To launch our 3.0 kg survey aircraft, one person grips it from below and throws. Thumb and fingers each need a recess in the belly hatch, one either side of the middle, to pinch what lies between them and push forwards.

The hatch is a 2 mm plywood plate. We will cut it to suit your part. Lengths count aft from the wing's leading edge:

- the camera window ends at 88 mm;
- the opening above the hatch ends at 190 mm and reaches 38 mm either side of the middle, and the recess must pass through it;
- the ground is 8 mm below the hatch's underside when the aircraft stands;
- there is 80 mm of height above the hatch.

Reaching 10 m/s over 1.5 m takes about 100 N, so allow 50 N forwards on each recess. Fingers may be gloved. Twenty a year.

The recess is a thin-walled cup with rounded corners. Sintered PA12 makes it in one piece without a mould, and is smooth and tough enough for fingers.

Outside it measures 24 by 42 mm and 22 mm high, with 1 mm walls. That leaves a pocket of 22 by 40 mm, room for a thumb or two fingertips. With its middle 25 mm off the centre line, its outer wall is at 37 mm and passes the opening above. The keel between the two pockets is then 28 mm thick, a comfortable pinch.

A flange 3 mm wide and 1 mm thick lies under the hatch. It covers the cut edge, gives the glue an area and stops the cup from being pushed up through the hole. It leaves 7 mm to the ground. With the cup's middle at 114 mm aft of the leading edge, the flange starts at 90 mm, behind the camera window. Cut each hole in the hatch 24.3 by 42.3 mm, with corners of 8 mm radius.

The throw presses the front wall against the hatch's edge with 50 / (24 × 2) = 1.0 MPa. Inside corners of 7 mm radius keep the fingers comfortable.

CAD program (build123d, mm):

```python
"""Finger well, drawn about its own middle; y runs aft, and z up from the hatch's underside. Thumb and fingers pinch the keel between the two wells, and throw against their front walls"""

from build123d import *

WELL = (24, 42, 22)
WELL_R = 8
WELL_WALL = 1
WELL_FLANGE = 3
CUT = Mode.SUBTRACT

with BuildPart() as well:
    for grow, height in ((0, WELL[2]), (WELL_FLANGE, -WELL_WALL)):
        with BuildSketch():
            RectangleRounded(WELL[0] + 2 * grow, WELL[1] + 2 * grow, WELL_R + grow)
        extrude(amount=height)
    with BuildSketch():
        RectangleRounded(WELL[0] - 2 * WELL_WALL, WELL[1] - 2 * WELL_WALL, WELL_R - WELL_WALL)
    extrude(amount=WELL[2] - WELL_WALL, both=True, mode=CUT)

result = well.part
```
